Design the fixed inner ring of a crossed roller bearing that carries an indexing table. Take the rollers' middle plane as z 0 and the table axis as centre; sizes in mm.
- Rollers: 40, 4 diameter, 3.8 long, on a 52 circle, crossed by turns.
- Outer ring: bore 53; a land of 48 bore from z 6.5 to 9.
- Housing below: face at z -7.5 with a 47 bore, 2 deep; six M3 screws on a 40 circle from 90°, reaching 3.5 up; a 3 mm pin at (20,0), standing 4 high.
- Seal: lips run on 40 diameter, z 9 to 14.
- Fixture above: turns at z 15.2 and over.
- A 25 mm cable bundle passes through the middle; the housing's bore there is 33.

The table face, at z 18.2, may take 1,100 N sideways or 500 N down. Greased, indoors, 20,000 hours. 1,200 a year.

The side force tilts the raceway with 1,100 × 0.0182 = 20 N·m, and the rollers press on short lines. That calls for a hard surface over a tough core: 16MnCr5, turned from tube, case-hardened and ground in one holding.

A flange 51 mm across carries the 90° vee and leaves 1 mm to the outer ring. The vee's root is relieved for the grinding wheel. Above it, a 40 mm sleeve gives the seal its track and ends at z 15, just under the fixture. The bore is 33 mm, flush with the housing's, which leaves a 3.5 mm wall in the sleeve.

The foot is 46.97 mm across, 0.03 mm free in its seat. Its M3 threads are 4.3 mm deep, and the case starts above them, 0.9 mm short of the raceway, so that the threads stay soft. The 3.1 mm hole for the pin only sets the angle; the foot does the centring.

The part in OpenSCAD (millimetres):

```openscad
// Hub. Fixed inner ring. Origin: the table axis at the rollers' middle plane.

$fn = 192;
eps = 0.01;

ADAPTER_H = 22;
BLOCK_H = 20;
MOUNT_Z = ADAPTER_H + BLOCK_H;  // the housing's mounting face
RACE_Z = 56;  // middle plane of the crossed rollers
HUB_TOP_Z = 71;
BORE = 33;
EDGE = 0.3;  // edge break
LEAD = 0.5;  // lead-in of seats and spigots
MOUTH = 0.2;  // chamfer of small holes
RELIEF_W = 1.5;  // run-out for the grinding wheel at a shoulder
RELIEF_DEPTH = 0.3;
PITCH = 0.5;  // M3
CORE = 2.5;
DRILL_POINT = 140;
RUN_OUT = 1.75;  // pitches of core hole under a blind thread
CLOCK_HOLE_D = 3.1;
CLOCK_HOLE_DEPTH = 4.5;
HUB_PIN_AT = [20, 0];
HUB_SEAT_H = 6.5;
HUB_SCREW_M = 3;
HUB_SCREWS = 6;
HUB_SCREW_PCD = 40;
ROLLER_D = 4;
ROLLER_PCD = 52;
VEE = ROLLER_D / sqrt(2);  // from the rollers' centre to each root of the raceways
ROOT_W = 1;  // run-out in the raceways' roots
ROOT_DEPTH = 0.2;
RACE_GAP = 1;  // between hub and ring, on the radius
HUB_D = 40;
HUB_FLANGE_D = ROLLER_PCD - RACE_GAP;
HUB_FLANGE = [-4.5, 5.5];
HUB_BOTTOM = MOUNT_Z + HUB_SEAT_H - RACE_Z;
HUB_TOP = HUB_TOP_Z - RACE_Z;
HUB_FOOT_D = 47;
HUB_FOOT_PLAY = 0.03;
HUB_THREAD = 4.3;  // the case begins above the threads, 0.9 short of the raceway

function point_length(d) = d / 2 / tan(DRILL_POINT / 2);

// A rectangle of a half section.
module band(inner_d, outer_d, bottom, top) {
    translate([inner_d / 2, bottom])
        square([(outer_d - inner_d) / 2, top - bottom]);
}

// A hole from z = 0 down, in steps of [diameter, depth], with a chamfered mouth and the drill's point.
module hole_shape(steps, mouth = EDGE) {
    first = steps[0];
    last = steps[len(steps) - 1];
    rotate_extrude()
        polygon([
            [0, eps],
            [first[0] / 2 + mouth, eps],
            [first[0] / 2 + mouth, 0],
            for (i = [0 : len(steps) - 1]) each [
                [steps[i][0] / 2, i == 0 ? -mouth : -steps[i - 1][1]],
                [steps[i][0] / 2, -steps[i][1]]
            ],
            [0, -last[1] - point_length(last[0])]
        ]);
}

module tapped(m, depth) {
    hole_shape([[m, depth], [CORE, depth + RUN_OUT * PITCH]], mouth = MOUTH);
}

// Half section of the inner 90 degree raceway with its run-out.
module raceway() {
    r = ROLLER_PCD / 2;
    polygon([[r - VEE, 0], [r, -VEE], [r + VEE, 0], [r, VEE]]);
    translate([r - VEE - ROOT_DEPTH, -ROOT_W / 2])
        square([VEE + ROOT_DEPTH, ROOT_W]);
}

// Half section of the turned hub with its chamfers.
module outline() {
    bore_r = BORE / 2;
    foot_r = (HUB_FOOT_D - HUB_FOOT_PLAY) / 2;
    flange_r = HUB_FLANGE_D / 2;
    hub_r = HUB_D / 2;
    polygon([
        [bore_r + EDGE, HUB_BOTTOM],
        [foot_r - EDGE, HUB_BOTTOM],
        [foot_r, HUB_BOTTOM + EDGE],
        [foot_r, HUB_FLANGE[0]],
        [flange_r - EDGE, HUB_FLANGE[0]],
        [flange_r, HUB_FLANGE[0] + EDGE],
        [flange_r, HUB_FLANGE[1] - EDGE],
        [flange_r - EDGE, HUB_FLANGE[1]],
        [hub_r, HUB_FLANGE[1]],
        [hub_r, HUB_TOP - LEAD],
        [hub_r - LEAD, HUB_TOP],
        [bore_r + LEAD, HUB_TOP],
        [bore_r, HUB_TOP - LEAD],
        [bore_r, HUB_BOTTOM + EDGE]
    ]);
}

module hub() {
    difference() {
        rotate_extrude()
            difference() {
                outline();
                band(HUB_FOOT_D - 2 * RELIEF_DEPTH, HUB_FOOT_D, HUB_FLANGE[0] - ROOT_W, HUB_FLANGE[0]);
                band(HUB_D - 2 * RELIEF_DEPTH, HUB_D + eps, HUB_FLANGE[1], HUB_FLANGE[1] + RELIEF_W);
                raceway();
            }
        for (k = [0 : HUB_SCREWS - 1])
            rotate([0, 0, 90 + 360 * k / HUB_SCREWS])
                translate([HUB_SCREW_PCD / 2, 0, HUB_BOTTOM])
                    rotate([180, 0, 0])
                        tapped(HUB_SCREW_M, HUB_THREAD);
        translate([HUB_PIN_AT[0], HUB_PIN_AT[1], HUB_BOTTOM])
            rotate([180, 0, 0])
                hole_shape([[CLOCK_HOLE_D, CLOCK_HOLE_DEPTH]]);
    }
}

hub();
```
